This is the top of a robot's welded pedestal, and the arm's iron base is bolted to it. Measured from the robot's turning axis, the base covers 360 mm to each side, 360 mm forward and 780 mm back. It is held by eight M24 bolts on an 800 mm circle, in pairs 7.5° either side of each diagonal, which reach 28 mm below its sole; two 20 mm dowels on the same circle, on one diagonal, bring the arm back to its place after removal. Below stand four 140 mm square legs, centred 468 mm to each side, 688 mm forward and 798 mm back, with rails between them. An emergency stop tilts the base with 35 kNm, nightly hosing wets everything, and the yearly need is 400.

Welding will pull any plate out of flat, so the base's seat has to be made afterwards. I start from 30 mm S235, plasma-cut to 1,100 × 1,650 mm, which overhangs the legs by 12 mm all round for the weld. Once the pedestal is welded, a band from 400 mm forward to 800 mm back is milled down to 28 mm, so it clears the base on every side.

The M24 threads are then cut through those 28 mm, which the bolts fill exactly. Tilt along a diagonal loads the worst bolt with 35 kNm × 397 / 640,000 mm² = 22 kN, light work for M24. The dowel holes are reamed 20 mm deep in the same setting as the threads, so they keep their place to each other. For all this the pedestal is clamped to the mill by its feet. The four 6.6 mm holes outside the band were meant to hold the plate there, but M6 screws through a top that already stands on its legs reach nothing on the table, so the holes can be left out.

The part in CadQuery (millimetres):

```python
"""Pedestal top."""

import math
import cadquery as cq


def polar(radius, angle):
    return radius * math.cos(math.radians(angle)), radius * math.sin(math.radians(angle))


def circle_of(radius, count, first=0):
    return [polar(radius, first + 360 * k / count) for k in range(count)]


def grid(xs, ys):
    return [(x, y) for y in ys for x in xs]


CLEAR = {4: 4.5, 5: 5.5, 6: 6.6, 8: 9, 10: 11, 12: 13.5, 16: 17.5, 20: 21, 24: 25}
TOP_X, TOP_FRONT, TOP_REAR, TOP_PLATE = 550, -770, 880, 30
TOP_THICK, TOP_SEAT = 28, (-400, 800)  # milled flat under the base after welding
ANCHORS = [polar(400, 45 + 90 * k + side) for k in range(4) for side in (-7.5, 7.5)]  # 8 x M24 on a circle of 800
TOP_DOWELS = circle_of(400, 2, -45)  # put the robot back in its place
TOP_HOLDS = grid((-350, 350), (-560, TOP_REAR - 11))  # meant for the mill, but of no use once the plate is welded to the legs


def pedestal_top_blank():
    return (
        cq.Workplane("XY", origin=(0, TOP_FRONT, 0))
        .box(2 * TOP_X, TOP_REAR - TOP_FRONT, TOP_PLATE, centered=(True, False, False))
        .edges("|Z")
        .fillet(15)
    )


seat = cq.Workplane("XY", origin=(0, TOP_SEAT[0], TOP_THICK)).box(
    2 * TOP_X, TOP_SEAT[1] - TOP_SEAT[0], TOP_PLATE - TOP_THICK, centered=(True, False, False)
)

result = (
    pedestal_top_blank()
    .cut(seat)
    .copyWorkplane(cq.Workplane("XY", origin=(0, 0, TOP_THICK)))
    .pushPoints(ANCHORS)
    .hole(24)
    .pushPoints(TOP_DOWELS)
    .hole(20, 20 + 1)
    .copyWorkplane(cq.Workplane("XY", origin=(0, 0, TOP_PLATE)))
    .pushPoints(TOP_HOLDS)
    .hole(CLEAR[6])
)
```
